An artificial index finger needs its tip: the segment that touches the object and in which the closing cord ends. From the end joint's axis, x toward the tip and z toward the pad, a rubber hinge 10 mm wide reaches in with a 3.3 mm web and a 5.6 mm bulb at 5.8 mm, sloping 6.5° toward the back. The bulb is flush with the web on the pad's side and stands out toward the back only. The hinge must slide out toward the middle finger for replacement. The joint stops at straight against the segment behind and closes to 55°. That segment meets the tip at the back, 0.7 mm ahead of the axis, and its own palm half is bevelled by 40°. A 1.2 mm cord enters at z 4, pulls with up to 40 N and has to be anchored and knotted out of the way of the grip. A soft pad 15 x 10 x 2 mm, curved to a 20 mm radius, goes on the palm side; it has a slot of 8.5 x 3 mm, through which the cord is tied. Knocks of 25 N backward occur about 16 mm from the axis. Make 40 a year, for use in sweat and rain.

Hinge, cord and pad all compete for 23.5 mm of length, so the hinge and the cord's bar follow one another, and the pad lies over the cord's end. On its way to the bar the cord's bore runs over the hinge, with only 1.2 mm of wall above the keyhole, and less at its flared mouth. The hinge's keyhole ends 8.7 mm from the axis. The cord's bar follows at 16 mm, with its knot pocket starting near 11 mm, which leaves over 2 mm of wall between them.

The cord passes round the bar through two 2.6 mm holes. The bar's top is 3.2 mm below the pad's face, so the cord lies sunk by 2 mm. The pad is glued into a seat round it.

A backward knock makes 25 x 16 = 400 N mm, which the back of the joint face and the hinge carry as a couple. The print is therefore PETG lying on its closed flank, with layers along the hinge's pull. The other flank is open for the hinge, behind a 0.4 mm catch. The palm half of the joint face is bevelled by 25°, which with the 40° of the segment behind makes 65°, enough for the 55° of closing. A shallow nail, 0.5 mm deep, is for looks.

The model, in CadQuery:

```python
"""Index distal."""

import math
import cadquery as cq

CORD_BORE = 3
LIP_RADIUS, LIP_OVER = 2, 15  # the bend is cut so many degrees past the face
LIP_BEND = LIP_RADIUS + CORD_BORE / 2
# axis to bulb, thickness, diameter, width, axis to the joint's faces, flared depth
INDEX_HINGE = (5.8, 3.3, 5.6, 10, 0.7, 1.8)  # stiffer, so that the index finger's knuckle is shut before the thumb presses on it
HINGE_ROOT = 0.6  # the radius in which a web runs into its bulb
SEAT_PLAY = 0.1  # a side, round the hinge
MOUTH_FLARE = 32  # a seat's mouth, in which the web bends
CATCH_HIGH, CATCH_LAND, CATCH_RAMP, CATCH_ARC = 0.4, 0.4, 0.8, 150  # a bead in the keyhole's opening: the bulb squeezes past it and then can't walk out
INDEX = ((40, 24, 23.5), (33, 9), 0.98, -1)  # lengths, bends, girth, side
DISTAL_FORM = [(0, 8.3, 7.6, 8.6), (0.28, 8.4, 6.9, 9.2), (0.58, 8.7, 6.2, 9.4), (0.85, 7.4, 5.8, 7.4), (0.985, 4, 3.6, 3.4), (1, 0.3, 0.6, 0)]
DISTAL_FACE = (0, 25)
FINGER_CORD = (3.5, 3.6, 4)
FINGER_TIE = (0.68, 5.8, 9.1)
TIE_SPAN, TIE_HOLE = 5.5, 2.6  # the two holes beside the cord's bar: middle to middle, diameter
KNOT_D, KNOT_DEEP = 4.2, 3.6  # the knot's pocket, under the bar's top
PAD_LENGTH, PAD_WIDTH, PAD_THICK, PAD_CORNER = 15, 10, 2, 4.5
PAD_RADIUS, PAD_TILT, PAD_BACK, PAD_PLAY = 20, 16, 1, 0.2  # its middle lies a little behind the bar
EDGE_ROUND = 0.7
NAIL_AT, NAIL_LENGTH, NAIL_WIDTH, NAIL_DEPTH = 0.68, 0.52, 0.64, 0.5  # shares of the tip's length and width; depth
GLUE_LINE = 0.1
FAR = 40  # how far cutting tools reach past a piece


def tan(degrees):
    return math.tan(math.radians(degrees))


def flow(points, at):
    """A point of the cubic B-spline that starts and ends in the first and last of these control points, which lie at 0, 1, 2 ..."""
    points = [cq.Vector(*p) for p in points]
    points = [points[0] * 2 - points[1], *points, points[-1] * 2 - points[-2]]
    k = min(int(at), len(points) - 4)
    t = at - k
    weights = ((1 - t) ** 3, 4 - 6 * t * t + 3 * t ** 3, 4 - 6 * (1 - t) ** 2 + 3 * (1 - t) ** 3, t ** 3)
    return sum((p * (w / 6) for p, w in zip(points[k:], weights)), cq.Vector())


def smooth_ring(poles):
    """The closed, uniform cubic B-spline with these control points."""
    n = len(poles)
    knots = [(poles[i] + poles[(i + 1) % n] * 4 + poles[(i + 2) % n]) * (1 / 6) for i in range(n)]
    tangents = [(poles[2] - poles[0]) * 0.5] + [None] * (n - 1)
    edge = cq.Edge.makeSpline(knots, tangents=tangents, periodic=True, parameters=[float(i) for i in range(n + 1)], scale=False)
    return cq.Wire.assembleEdges([edge])


def sculpt(rings, steps=3):
    """A loft through smooth closed sections that flow from ring to ring."""
    sections = [[flow(column, k / steps) for column in zip(*rings)] for k in range(steps * (len(rings) - 1) + 1)]
    return cq.Workplane(obj=cq.Solid.makeLoft([smooth_ring(s) for s in sections]))


def flesh(form, length, girth):
    """The outer body of a segment: full ovals along its axis."""
    oval = [(1.02, -0.51), (1.02, 0.51), (0.51, 1.02), (-0.51, 1.02), (-1.02, 0.51), (-1.02, -0.51), (-0.51, -1.02), (0.51, -1.02)]
    return sculpt([[(share * length, u * half * girth, (pad - back + v * (pad + back)) * girth / 2) for u, v in oval] for share, half, back, pad in form])


def joint_gap(face, gap):
    """What a joint takes from the piece that lies ahead of it."""
    lean, bevel = face
    depth = FAR / 2
    corners = [(gap + tan(lean) * FAR / 2, -FAR / 2), (gap, 0), (gap + tan(bevel) * depth, depth), (-FAR, depth), (-FAR, -FAR / 2)]
    return cq.Workplane("XZ").polyline(corners).close().extrude(FAR / 2, both=True)


def keyhole(hinge, side):
    """The seat of a hinge, from its axis to its bulb: closed on one flank, and open over a catch on the other."""
    reach, web, bulb, width, gap, mouth = hinge
    half = width / 2 + SEAT_PLAY
    flank = (0, -side * half, 0)
    through = -side * (half + FAR / 2)

    # the flared mouths in which a web bends
    throat, deep = web / 2 + SEAT_PLAY, gap + mouth
    wide = throat + deep * tan(MOUTH_FLARE)
    flare = [(deep, -throat), (deep, throat), (0, wide), (-deep, throat), (-deep, -throat), (0, -wide)]
    room = cq.Workplane("XZ", origin=flank).polyline(flare).close().extrude(through)

    # the web and its bulb, with the root's radius between them
    top, radius, blend = throat, bulb / 2 + SEAT_PLAY, HINGE_ROOT - SEAT_PLAY
    drop = radius - 2 * top - blend
    root = reach - math.sqrt((radius + blend) ** 2 - drop ** 2)
    share = radius / (radius + blend)
    meet = (reach + (root - reach) * share, top - radius + drop * share)
    end = (
        cq.Workplane("XZ", origin=flank)
        .moveTo(0, -top)
        .lineTo(0, top)
        .lineTo(reach, top)
        .threePointArc((reach, top - 2 * radius), meet)
        .tangentArcPoint((root, -top), relative=False)
        .close()
        .extrude(through)
    )

    seat, neck = bulb / 2 + 2 * SEAT_PLAY, bulb / 2 - CATCH_HIGH
    bead = [(seat, half), (seat, half + CATCH_LAND + CATCH_RAMP), (neck, half + CATCH_LAND), (neck, half)]
    catch = (
        cq.Workplane("XY")
        .polyline([(r, side * y) for r, y in bead])
        .close()
        .revolve(CATCH_ARC, (0, 0, 0), (0, 1, 0))
        .rotate((0, 0, 0), (0, 1, 0), 90 - CATCH_ARC / 2)
        .translate((reach, 0, (web - bulb) / 2))
    )
    return room.union(end).cut(catch)


def cord_bore(gap, bevel, high, foot):
    """The cord's way, round the lip on the joint's bevel and on to the foot of the first hole beside the bar."""
    x, z = gap + (high + LIP_BEND) * tan(bevel), high + LIP_BEND
    start, middle, end = (
        (x - LIP_BEND * math.sin(math.radians(turn)), z - LIP_BEND * math.cos(math.radians(turn)))
        for turn in (bevel + LIP_OVER, bevel / 2, 0)
    )
    path = (
        cq.Workplane("XZ")
        .moveTo(*start)
        .threePointArc(middle, end)
        .tangentArcPoint((foot[0], foot[2]), relative=False)
    )
    turn = math.radians(bevel + LIP_OVER)
    across = cq.Plane(origin=(start[0], 0, start[1]), xDir=(0, 1, 0), normal=(math.cos(turn), 0, -math.sin(turn)))
    return cq.Workplane(across).circle(CORD_BORE / 2).sweep(path)


def tie_points(length, girth, tie):
    """In a fingertip: the foot of each hole beside the bar, and the height of the bar's top."""
    feet = [(tie[0] * length + side * TIE_SPAN / 2, 0, (tie[1] - KNOT_DEEP) * girth) for side in (-1, 1)]
    return *feet, tie[1] * girth


def pad_body(play=0, over=0):
    """The pad, curved along the finger about an axis under its face; with play and room over it, its seat."""
    half = math.degrees((PAD_LENGTH / 2 + play) / PAD_RADIUS)
    low, high = (
        cq.Sketch()
        .rect(2 * radius * tan(half), PAD_WIDTH + 2 * play)
        .vertices()
        .fillet(PAD_CORNER + play)
        .moved(cq.Location(cq.Vector(0, 0, radius)))
        for radius in (PAD_RADIUS - 2 * PAD_THICK, PAD_RADIUS + PAD_THICK)  # its ends are square to its face
    )
    curve = (
        cq.Workplane("XZ")
        .circle(PAD_RADIUS + over)
        .circle(PAD_RADIUS - PAD_THICK - min(play, GLUE_LINE))
        .extrude(FAR / 2, both=True)
    )
    return (
        cq.Workplane("XY")
        .placeSketch(low, high)
        .loft()
        .rotate((0, 0, 0), (0, 1, 0), -math.degrees(PAD_BACK / PAD_RADIUS))
        .intersect(curve)
        .translate((0, 0, -PAD_RADIUS))
    )


def fingertip(form, length, girth, face, gap, seat, bend, cord, tie):
    """The last segment, with its nail, the pad's seat and the bar round which the cord is tied."""
    near, far, floor = tie_points(length, girth, tie)
    body = flesh(form, length, girth)
    nail = (
        cq.Workplane("XY", origin=(NAIL_AT * length, 0, -1))
        .ellipse(NAIL_LENGTH * length / 2, NAIL_WIDTH * form[2][1] * girth)
        .extrude(-FAR)
        .cut(body.translate((0, 0, NAIL_DEPTH)))
    )
    pad_seat = (
        pad_body(PAD_PLAY, PAD_THICK / 2)
        .rotate((0, 0, 0), (0, 1, 0), PAD_TILT)
        .translate((tie[0] * length, 0, tie[2] * girth))
    )

    piece = body.cut(joint_gap(face, gap)).cut(cord_bore(gap, face[1], cord, near))
    # the edges in which the joint faces meet the flesh and the cord's bore
    piece = (
        piece.faces("%PLANE")
        .edges("not %LINE")
        .filter(lambda e: e.Center().x < length / 3)
        .fillet(EDGE_ROUND)
    )
    piece = piece.cut(nail).cut(pad_seat).cut(seat.rotate((0, 0, 0), (0, 1, 0), bend / 2))

    piece = piece.cut(
        cq.Workplane("XY", origin=(tie[0] * length, 0, floor))
        .slot2D(TIE_SPAN + CORD_BORE, CORD_BORE)
        .extrude(FAR)
    )
    for foot in (near, far):
        piece = piece.cut(cq.Workplane("XY", origin=foot).circle(TIE_HOLE / 2).extrude(FAR))
        knot = cq.Plane(origin=foot, xDir=(0, 1, 0), normal=(0, 0, 1))
        piece = piece.cut(cq.Workplane(knot).sphere(KNOT_D * girth / 2))
    return piece.cut(cq.Workplane("YZ", origin=near).circle(CORD_BORE / 2).extrude(TIE_SPAN))


lengths, bends, girth, side = INDEX
gap = INDEX_HINGE[4]

result = fingertip(DISTAL_FORM, lengths[2], girth, DISTAL_FACE, gap, keyhole(INDEX_HINGE, side), bends[1], FINGER_CORD[2], FINGER_TIE)
```
